Removable panels close the walls of an air shower. Behind each panel screw, a post on the wall's lip takes the screw and sets the panel's depth.

- The lip is 1 mm 304 sheet with a 6.2 mm hole on the screw's axis. The panel's skin, 1 mm, must stop 24 mm in front of it.
- A gusset of 1.5 mm sheet stiffens the lip from behind. It stands on edge across the hole's middle, and is welded on after the post.
- Screw: M4 x 10, button head.
- A foam seal lies on the lip's front, from 5.5 mm beside the axis.
- Unscrewed, a panel must hang on its top two posts. Its hooks are 1.5 mm thick, lie 8.5 to 10 mm off the lip and have their lower edge 3.7 mm above the axis. The foam then pushes them out by 2.5 mm. Lifting by 2 mm must free them.
- Pull per screw: 0.86 x 0.47 m x 750 Pa / 2 = 152 N from air, and about 50 N from foam.
- The heaviest panel is about 12 kg.
- Filtered air; wiped with 70% alcohol.
- 8,400 a year.

With 8,400 a year and a round shape, this is a job for a bar lathe. The post is 10 mm in diameter, so bright bar serves without turning the outside, and its edge stays 0.5 mm clear of the foam.

A 6 mm spigot, 1 mm long, fills the lip's hole and is welded from behind. A weld round the front would lie under the seal. The weld is dressed flush with the lip's back, since the gusset stands across it.

The post is 24 mm long, so the panel's skin lands on its end and the foam cannot be overtightened. The M4 thread is 11 mm deep for the 9 mm of screw that enters.

A groove of 7 mm diameter, from 7 to 18 mm off the lip, catches the hook. Its step is 1.5 mm high, so a lift of 2 mm clears it. It is wide enough for the hook to move out with the foam.

A hanging panel puts 12 x 9.81 / 2 = 59 N on each post. At the groove's outer end that bends the spigot with 59 x 18 / 21.2 = 50 MPa.

304 welds to the lip and is passivated afterwards.

The part in OpenSCAD (millimetres):

```openscad
// Panel standoff. Stands on a column's lip, z = 0; its spigot is welded from behind.

$fn = 96;

SKIN = 1;
THREAD_D = 4;
TAP_DRILL = 3.3;
REBATE = 25;
POST_D = 10;  // behind each panel screw
POST_L = REBATE - SKIN;
POST_SPIGOT = 6;
POST_DEPTHS = [11, 14];  // tapped and drilled so deep
NECK_D = 7;
NECK_Z = [7, 18];  // the post's groove, from the lip's front

// Outline of a tapped hole that runs down from a face at z, from its mouth to the drill's point.
function blind_thread(d, core, depths, z) = [
    [d / 2, z],
    [d / 2, z - depths[0]],
    [core / 2, z - depths[0]],
    [core / 2, z - depths[1]],
    [0, z - depths[1] - 0.3 * core]
];

SPIGOT_OUTLINE = [
    [POST_SPIGOT / 2 - 0.2, -SKIN],
    [POST_SPIGOT / 2, 0.2 - SKIN],
    [POST_SPIGOT / 2, 0],
    [POST_D / 2, 0]
];

low = NECK_Z[0];
high = NECK_Z[1];

rotate_extrude()
    polygon(concat(
        [[0, -SKIN]],
        SPIGOT_OUTLINE,
        [
            [POST_D / 2, low],
            [NECK_D / 2, low],
            [NECK_D / 2, high],
            [POST_D / 2, high],
            [POST_D / 2, POST_L]
        ],
        blind_thread(THREAD_D, TAP_DRILL, POST_DEPTHS, POST_L)
    ));
```
